One air cylinder raises and lowers a funnel frame over cartons, while two rods guide it. This plate joins all three to the frame. Datum: midway between the rods, y toward the frame's rear.
- Rods at x ±93; each ends in a 36 mm socket drawn up against the underside by an M10 bolt from above.
- Cylinder joint: M12 stud at y 90, force up to 754 N.
- The frame's two cross tubes rest on top, at y −23 to 17 and y 182 to 222.
- The rods must find their own spacing in their bushings before they are tightened.
- Indoors; 40 a year.

Three forces meet here, so the plate is a T: a wide head for the rods and a tail running back past the cylinder to the second tube. It is laser cut from S235, which welds to the tubes, and is 15 mm thick. The underside is milled so that both sockets seat square.

The head is 236 mm wide, 25 mm beyond each rod. The tail narrows to 50 mm. Taken as a beam between the tubes, 754 N gives 24 N m where the tail becomes narrow, or 13 N/mm². The plate reaches from y −19 to 216, so it ends just inside each tube's outer face and leaves a ledge for the weld.

The rod holes are 11 mm for M10, which lets the sockets shift until the rods run freely. The stud's hole is 13 mm.

The model, in FreeCAD:

```python
"""Rod plate. Here y = 0 lies 32 behind the line of the rods, so each y is 32 less than in the brief; z = 0 is the top face, under the tubes."""

import FreeCAD as App
import Part
from FreeCAD import Vector

CLEAR = {4: 4.5, 5: 5.5, 6: 6.6, 8: 9, 10: 11, 12: 13.5, 14: 15.5, 16: 17.5}
GUIDE_ROD_SPAN = 186
GUIDE_ROD_Y = -32
ROD_PLATE_T = 15
GUIDE_CYL_Y = 58
FRAME_FRONT = -55
FRAME_CROSS_Y = 170
FRAME_TUBE = 40


def row(count, pitch, mid=0):
    return [mid + (k - (count - 1) / 2) * pitch for k in range(count)]


GUIDE_RODS = [(x, GUIDE_ROD_Y) for x in row(2, GUIDE_ROD_SPAN)]


def holes(d, at, a, b):
    return [Part.makeCylinder(d / 2, b - a, Vector(x, y, a)) for x, y in at]


half, back = GUIDE_ROD_SPAN / 2 + 25, FRAME_CROSS_Y + FRAME_TUBE / 2 - 6
front = FRAME_FRONT + 4
right = [(half, front), (half, -10), (25, GUIDE_CYL_Y + 20), (25, back)]
points = [Vector(x, y, -ROD_PLATE_T) for x, y in right + [(-x, y) for x, y in right[::-1]]]
plate = Part.Face(Part.makePolygon(points + points[:1])).extrude(Vector(0, 0, ROD_PLATE_T))

# the upright edges at the front and back corners
corners = [
    e for e in plate.Edges
    if abs(e.CenterOfMass.z + ROD_PLATE_T / 2) < 0.01
    and min(abs(e.CenterOfMass.y - front), abs(e.CenterOfMass.y - back)) < 0.01
]
plate = plate.makeFillet(4, corners)

plate = plate.cut(holes(CLEAR[10], GUIDE_RODS, -ROD_PLATE_T, 0))  # the sockets find their places on its milled underside, and are bolted once the rods run in their bushings
plate = plate.cut(holes(13, [(0, GUIDE_CYL_Y)], -ROD_PLATE_T, 0))

result = plate
Part.show(result)
```
